We need 50,000 front right arms a year for a folding drone, with x along the arm from its hinge and z up from the underside of the 1 mm cover that closes it, so that the arm itself begins at z 1. At the hinge the 8 mm head of a 2.5 mm pin bears on the arm at z 7.5, while a 4.1 mm spring, standing at z 0.9 in a 5.85 mm cam 5.4 high that rises 0.6 mm during the fold, pushes up with as much as 38 N; four 0.8 mm leads wind round the cam and leave anywhere from 62° to 234°, and the hull's slot has its roof at z 7.6 and a stop 4.05 mm off the middle line. At x 76.8 an 18 mm motor stands at z 5.4 on three M1.6 screws on an 11 mm circle, its bell turning from z 8.3 up; a cover with a leg closes the arm from below, with screws at x 13 and 42, y -0.45, and 5.6 mm from the motor's centre at ±70°, and the loads are 1.1 N of lift and 10 N sideways at the foot, 88.5 mm out.

The leads have to lie inside, so the arm is a channel open below, moulded in PC-ABS, which takes knocks. It is 8 mm wide with 1.4 mm walls. At the hinge its top is at z 7.5, to pass the slot. Beyond that it steps up to 8.8 at most and falls to 6.6 at the motor.

The barrel is 9.8 mm across. Its 1.1 mm roof lies between spring and pin head. The back is cut away over 172°, so the leads meet no edge at any angle of the fold. A ring under the roof comes down to z 5.8. The gap over the cam's rim is then 0.4 mm, and a 0.8 mm lead can't slip over it.

The motor sits in a 19.4 mm cup, whose rim at z 8 stays 0.3 under the turning bell. A slot of 4.1 x 6.2 mm in the seat passes the leads. Bosses inside take the cover's screws, and a rib at x 30 gives the leads something to be clamped against.

The model, in CadQuery:

```python
"""Front right arm."""

import math
import cadquery as cq

DRAFT = math.tan(math.radians(0.75))
SHUT_OFF = math.tan(math.radians(3))  # edges of windows and steps lean so where the mould's halves shut on each other
WEB = 1.1
THIN = 1.0
RIB = 0.9
PLAY = 0.2
FRONT_HINGE, FRONT_MOTOR = (28, 27.3), (75.7, 87.5)
ROOT_H = 7.5
BARREL_R = 4.9
REACH = math.dist(FRONT_HINGE, FRONT_MOTOR)
SMALL = (1.4, 1.1, 1.6, 3.2, 2.7, 1.16)
ARM_W, ARM_BEVEL, COVER_T = 8, 0.7, 1
ARM_WALL, ARM_COVE = 1.4, 0.5  # wall of the channel and its filled corners
ARM_STEP = (14.5, 23.5)  # where the top steps up, on the -y and +y side of the left arm; the last line mirrors it
ARM_HIGH = (8.9, 6.6)
CUP_R = 9.7
CUP_H = 8
CUP_BLEND = 1.2
CUP_BEVEL = (0.5, 0.3)
LEG = (10.8, 2, 11.2)  # top: beyond the motor, aside, width; drafted all round
HOOD_Z = (4, 6.2)
COVER_SCREWS, COVER_ASIDE = (13, 42), 0.45  # off the middle, to let the leads pass
LEG_SCREWS, LEG_SEAT_Z = (5.6, 70), 1.1  # one each side of the leg: radius and bearing from the motor
LEAD_WINDOW = (-62, -234)
LINTEL_Z = 5.8
PIN_D = 2.5
PIN_PLAY = 0.1
CAM_D = 5.85
SEAT_Z = 5.4
SEAT_D = 17
SEAT_SLOT = 6.2  # the plug on the motor's leads passes it
FOOT_R = 5.5
FOOT_M = 1.6
CLAMP = (8, 4, 2.4)
CLAMP_AT = (30, -0.6, 4)


def ring(corners, z, inset=0.0):
    """A closed outline at height z through corners (x, y), moved inward by inset."""
    points = [cq.Vector(x, y, z) for x, y in corners]
    hand = math.copysign(1, sum(a.cross(b).z for a, b in zip(points, points[1:] + points[:1])))
    moved = []
    for before, point, after in zip(points[-1:] + points[:-1], points, points[1:] + points[:1]):
        a, b = (point - before).normalized(), (after - point).normalized()
        moved.append(point + cq.Vector(-a.y - b.y, a.x + b.x, 0) * (hand * inset / (1 + a.dot(b))))
    return cq.Wire.makePolygon(moved, close=True)


def stack(*levels):
    """A solid with straight flanks through levels (corners, z, inset)."""
    return cq.Workplane(obj=cq.Solid.makeLoft([ring(*level) for level in levels], True))


def prism(corners, root, tip, inset=0.0, draft=DRAFT):
    """An outline drawn from height root to height tip, narrowing by the draft."""
    return stack((corners, root, inset), (corners, tip, inset + draft * abs(tip - root)))


def post(x, y, d, root, tip, draft=DRAFT):
    """A round boss or core pin of diameter d at its root."""
    high = tip - root
    return cq.Workplane(obj=cq.Solid.makeCone(d / 2, d / 2 - draft * high, high, cq.Vector(x, y, root), cq.Vector(0, 0, 1)))


def turned(profile, x=0, y=0, z=0):
    """A half section (r, z) turned about an upright axis."""
    return cq.Workplane("XZ", origin=(x, y, z)).polyline(profile).close().revolve(360, (0, 0, 0), (0, 1, 0))


def polar(radius, angle, centre=(0, 0)):
    return centre[0] + radius * math.cos(math.radians(angle)), centre[1] + radius * math.sin(math.radians(angle))


def pilot(x, y, screw, mouth, floor):
    """The cored hole for a thread-forming screw, with its lead-in."""
    bore, deep = screw[1] / 2, floor - mouth
    return turned([(0, -0.2), (bore + 0.2, -0.2), (bore + 0.2, 0), (bore, 0.25), (bore - 0.009 * deep, deep), (0, deep)], x, y, mouth)


def sector(inner, outer, first, last, z):
    """The outline of a part of a ring between two bearings."""
    middle = (first + last) / 2
    return (
        cq.Workplane("XY", origin=(0, 0, z))
        .moveTo(*polar(outer, first))
        .threePointArc(polar(outer, middle), polar(outer, last))
        .lineTo(*polar(inner, last))
        .threePointArc(polar(inner, middle), polar(inner, first))
        .close()
        .val()
    )


def leg_outline():
    """The eight-sided top of the leg."""
    beyond, aside, width = LEG
    x, a, b = REACH + beyond, width / 2, width * 0.24
    return [(x + u, aside + v) for u, v in ((a, -b), (a, b), (b, a), (-b, a), (-a, b), (-a, -b), (-b, -a), (b, -a))]


def arm_top(x):
    root, tip = ARM_HIGH
    return root + (tip - root) * (x - COVER_SCREWS[0]) / (REACH - CUP_R - COVER_SCREWS[0])


def arm_skin(depth=0.0):
    low, (near, far) = COVER_T - bool(depth), ARM_STEP
    sections = []
    for x in (0, REACH - 5):
        top, half = arm_top(x) - depth * ARM_WALL, ARM_W / 2 - depth * ARM_WALL
        bevel = ARM_BEVEL + depth * (ARM_COVE - ARM_BEVEL)
        edge = half - DRAFT * (top - bevel - low)
        flank = [(half, low), (edge, top - bevel), (edge - bevel, top)]
        points = [cq.Vector(x, y, z) for y, z in flank] + [cq.Vector(x, -y, z) for y, z in flank[::-1]]
        sections.append(cq.Wire.makePolygon(points, close=True))
    slant = (far - near) / ARM_W
    root = [(-1, -5), (near - slant + depth * 1.5, -5), (far + slant + depth * 1.5, 5), (-1, 5)]
    hood = leg_outline()
    ridge = (REACH + CUP_R - 1, HOOD_Z[1] - 2.1) if depth else (REACH + CUP_R - 4, HOOD_Z[1] + 0.9)
    slope = [(REACH, -1), (hood[0][0] + 1, -1), (hood[0][0] + 1, HOOD_Z[0] - 0.4 - depth), ridge, (REACH, ridge[1])]

    skin = cq.Workplane(obj=cq.Solid.makeLoft(sections, True))
    skin = skin.cut(prism(root, 12, ROOT_H - depth * ARM_WALL))
    if depth:  # the wall round the motor's seat
        skin = skin.cut(post(REACH, 0, SEAT_D + 2 * depth * WEB, SEAT_Z - depth * WEB, 12, -DRAFT))
    cup = post(REACH, 0, 2 * (CUP_R - depth), low, SEAT_Z - depth * WEB if depth else CUP_H + 2)
    skin = (
        skin.union(post(0, 0, 2 * (BARREL_R - depth), low, ROOT_H - depth * WEB))
        .union(cup.rotate((REACH, 0, 0), (REACH, 0, 1), 90))
        .union(prism(hood, low, 9, depth).intersect(cq.Workplane("XZ").polyline(slope).close().extrude(12, both=True)))
    )
    if depth:
        return skin

    def meets_cup(edge):
        """Where the arm and the hood run into the cup; the only straight edge there is the cup's seam."""
        at = edge.positionAt(0.5)
        return edge.geomType() != "LINE" and abs(math.hypot(at.x - REACH, at.y) - CUP_R) < 0.15 and low + 0.1 < at.z < CUP_H

    run, fall = CUP_BEVEL
    return (
        skin.edges().filter(meets_cup).fillet(CUP_BLEND)
        .cut(turned([(0, CUP_H), (CUP_R - run, CUP_H), (CUP_R + run, CUP_H - 2 * fall), (CUP_R + run, 12), (0, 12)], REACH))
    )


def lead_window():
    """The gap in the back of the barrel."""
    first, last = sorted(LEAD_WINDOW)
    lean = SHUT_OFF * LINTEL_Z
    levels = ((0, lean, math.degrees(lean / (BARREL_R - THIN / 2)) - 0.4), (LINTEL_Z, 0, -0.4))
    return cq.Workplane(obj=cq.Solid.makeLoft([sector(2.5, 6.5 + out, first - grow, last + grow, z) for z, out, grow in levels]))


def lead_easing():
    """The wall on the side of the stop ends square, and eases the leads into the barrel."""

    def outline(edge):
        return [(1.2, -2), (1.2, -6), (edge, -6), (edge, -2.4 - 0.19 * (5.6 - edge)), (5.6, -2.4), (5.6, -2)]

    return stack((outline(2.4), LINTEL_Z, 0), (outline(2.4 + SHUT_OFF * LINTEL_Z), 0, -DRAFT * 0.7 * LINTEL_Z))


def cover_screws():
    """Each screw's place in the left arm, and the height of the face under its head."""
    radius, bearing = LEG_SCREWS
    return [(x, COVER_ASIDE, 1.2) for x in COVER_SCREWS] + [(*polar(radius, side * bearing, (REACH, 0)), LEG_SEAT_Z) for side in (1, -1)]


def make_arm():
    roof, hole = ROOT_H - WEB, (PIN_D + PIN_PLAY) / 2
    bosses = [(x, y, seat + RIB, min(arm_top(x), ROOT_H) if x < REACH else SEAT_Z) for x, y, seat in cover_screws()]
    bore, rim, lean = CAM_D / 2 + PLAY, BARREL_R - THIN / 2, SHUT_OFF * (roof + 0.1 - LINTEL_Z)

    arm = arm_skin().cut(arm_skin(THIN))
    # the cam rises into this ring, so that no lead gets over its rim
    arm = arm.union(turned([(bore, LINTEL_Z), (rim, LINTEL_Z), (rim + lean, roof + 0.1), (bore - lean, roof + 0.1)]))
    for x, y, low, top in bosses:
        arm = arm.union(post(x, y, SMALL[3] - PLAY * (x < REACH), low, top - 0.5, -DRAFT))

    # behind the lead clamp
    x0, x1 = CLAMP_AT[0] - 5, CLAMP_AT[0] + 5
    arm = arm.union(prism([(x0, 0), (x1, 0), (x1, THIN), (x0, THIN)], CLAMP_AT[2] - CLAMP[1] / 2, ROOT_H - 0.2, draft=-DRAFT * 0.7))

    motor_seat = post(REACH, 0, SEAT_D, SEAT_Z, CUP_H + 1, -DRAFT)
    arm = arm.cut(motor_seat).cut(lead_window()).cut(lead_easing())

    # for the motor's leads
    x0, x1 = REACH - SEAT_D / 2 + 0.5, REACH - 3.9
    arm = arm.cut(
        cq.Workplane("XY", origin=((x0 + x1) / 2, 0, 3))
        .sketch().rect(x1 - x0, SEAT_SLOT).vertices().fillet(0.6).finalize()
        .extrude(SEAT_Z + 0.1 - 3, taper=0.75)
    )

    foot_holes = cq.Workplane("XY", origin=(REACH, 0, 3)).polarArray(FOOT_R, 0, 360, 3).circle((FOOT_M + PLAY) / 2).extrude(CUP_H - 3)
    arm = arm.cut(foot_holes)
    arm = arm.cut(turned([(0, roof - 0.1), (hole, roof - 0.1), (hole, ROOT_H - 0.25), (hole + 0.35, ROOT_H + 0.1), (0, ROOT_H + 0.1)]))
    for x, y, low, top in bosses:
        arm = arm.cut(pilot(x, y, SMALL, low, top - WEB if x < REACH else top + 0.1))
    return arm


result = make_arm().mirror("XZ")
```
